We need the rod of a hydraulic cylinder that only ever pulls, with 30 to 46.5 kN, as a robot's arm swings. Take the centre of its pivot eye as the datum. The eye's end face lies at 70 mm and has an M24 × 2 thread. The piston seats at 484 mm, is 28 mm long and has the same thread; a 21 × 2.5 mm O-ring must seal that thread, inside a 25 mm recess in the piston's front. Between them the rod slides 257 mm through a 32.08 mm guide and a bought seal for 32 mm, with oil at 230 bar on one side and a damp hall beyond a bellows on the other. The gland goes on from the eye's end. Make 1,500 a year.

The seal fixes the 32 mm diameter, and the two seats fix 414 mm between shoulders. As the rod never pushes, buckling doesn't count; tension in the thread reliefs does. These are 21 mm across: 46,500 / 346 mm² = 134 MPa, rising and falling with every swing. 42CrMo4 leaves room for that fatigue load.

Both ends are M24 × 2 studs against square shoulders, 28 mm long in the eye and 29 mm through the piston. The relief at the piston has a second use: the O-ring lies in it, and the 25 mm recess leaves it 2 mm of room for a 2.5 mm cord, a squeeze of 20 %.

The eye's end of the 32 mm part tapers by 1 mm a side over 3 mm, so the seal is spread and not cut when the gland goes on. The rod is turned against a tailstock, ground and hard-chromed 20 µm against wear and rust.

The part in CadQuery (millimetres):

```python
"""Piston rod. z = 0 is the centre of the pivot eye, and the rod runs from there toward -z: the brief's 70 and 484 mm are z = -70 and -484."""

import cadquery as cq

CYLINDER_ROD = 32
CYLINDER_THREAD = 24
EYE_ROD = (96, 70)  # an eye's diameter, and the distance from its centre to its end face
EYE_GRIP = 28
PISTON_LONG = 28
PISTON_BEHIND = 512  # from the centre of the rod's eye to the piston's rear face

RELIEF = 4.15  # width of the groove at the end of a turned thread
PITCH = 2

ROD_ENDS = (PISTON_LONG - PISTON_BEHIND, -EYE_ROD[1])
ROD_PROFILE = [
    (0, ROD_ENDS[1] + EYE_GRIP),
    (CYLINDER_THREAD / 2 - 1.5, ROD_ENDS[1] + EYE_GRIP),
    (CYLINDER_THREAD / 2, ROD_ENDS[1] + EYE_GRIP - 1.5),
    (CYLINDER_THREAD / 2, ROD_ENDS[1]),
    (CYLINDER_ROD / 2 - 1, ROD_ENDS[1]),
    (CYLINDER_ROD / 2, ROD_ENDS[1] - 3),
    (CYLINDER_ROD / 2, ROD_ENDS[0]),
    (CYLINDER_THREAD / 2, ROD_ENDS[0]),
    (CYLINDER_THREAD / 2, -PISTON_BEHIND),
    (CYLINDER_THREAD / 2 - 1.5, -1 - PISTON_BEHIND),
    (0, -1 - PISTON_BEHIND),
]

piece = cq.Workplane("XZ").polyline(ROD_PROFILE).close().revolve(360, (0, 0, 0), (0, 1, 0))

# the groove beside each shoulder
root = CYLINDER_THREAD - 1.5 * PITCH
for z, way in zip(ROD_ENDS, (-1, 1)):
    groove = (
        cq.Workplane("XY", origin=(0, 0, z))
        .circle(root / 2 + 7)
        .circle(root / 2)
        .extrude(way * RELIEF)
    )
    piece = piece.cut(groove)

result = piece
```
